The cabinet of our floor incubator is bolted down to its plinth at the four corners. This part gives each bolt something to hold in.

Measure from the point where the inner faces of two plinth walls would meet, at the level of the plinth's top edge. The walls are 3 mm steel, with an inside corner radius of 32 mm. The cabinet's flat deck rests on the top edge. An M8 bolt comes down through it, 22 mm from the side wall and 27 mm from the front or rear wall. The corners are therefore left- and right-handed.

In one corner a condenser stands 15 mm below the top edge.

Movers may lift the machine by its cabinet, so that the plinth and drive hang from these joints. Taking the whole 220 kg, that is 220 × 9.81 / 4 = 540 N each. Make 1,200 a year.

Each corner needs a thread level with the plinth's top edge, so I use a flat corner plate of 8 mm S235, laser-cut, tapped M8 and welded to both walls.

The plate is the same on both faces and its hole goes right through. Turned over, it fits the opposite-handed corner, so one part serves all four.

Its legs are 70 mm long, with a 32 mm radius to follow the plinth's corner. The inner side is cut off diagonally, and the 8 mm ends are left blunt.

Eight millimetres gives the bolt a full diameter of thread and stays 7 mm above the condenser. If only the 38 mm straight edge on the front or rear wall carried the 540 N, the bending stress would be 540 × 27 / (38 × 8² / 6) = 36 N/mm², which is low for this steel.

CAD program (build123d, mm):

```python
"""Gusset. The origin is where the walls' inner faces would meet, but at half the plate's thickness:
the plinth's top edge is at z = 4. x runs along the front or rear wall, y along the side wall."""

from build123d import *

CUT = Mode.SUBTRACT


def grid(us, vs, centre=(0, 0)):
    return [(centre[0] + u, centre[1] + v) for v in vs for u in us]


def corners(u, v, centre=(0, 0)):
    return grid((-u, u), (-v, v), centre)


PLINTH_W = 930
PLINTH_D = 660
PLINTH_R = 35
PLINTH_T = 3
GUSSET, GUSSET_T, DECK_BOLTS = 70, 8, corners(440, 300)


def holes(plane, d, points, reach=10):
    with Locations(plane), Locations(*points):
        Cylinder(d / 2, 2 * reach, mode=CUT)


BASE_SIZE = (PLINTH_W - 2 * PLINTH_T, PLINTH_D - 2 * PLINTH_T)

with BuildPart() as p:
    with BuildSketch() as s:
        Polygon((0, 0), (-GUSSET, 0), (-GUSSET, -8), (-8, -GUSSET), (0, -GUSSET), align=None)
        fillet(s.vertices().sort_by_distance((0, 0, 0))[0], PLINTH_R - PLINTH_T)
    extrude(amount=GUSSET_T / 2, both=True)
    holes(Plane.XY, 8, [(DECK_BOLTS[-1][0] - BASE_SIZE[0] / 2, DECK_BOLTS[-1][1] - BASE_SIZE[1] / 2)])

result = p.part
```
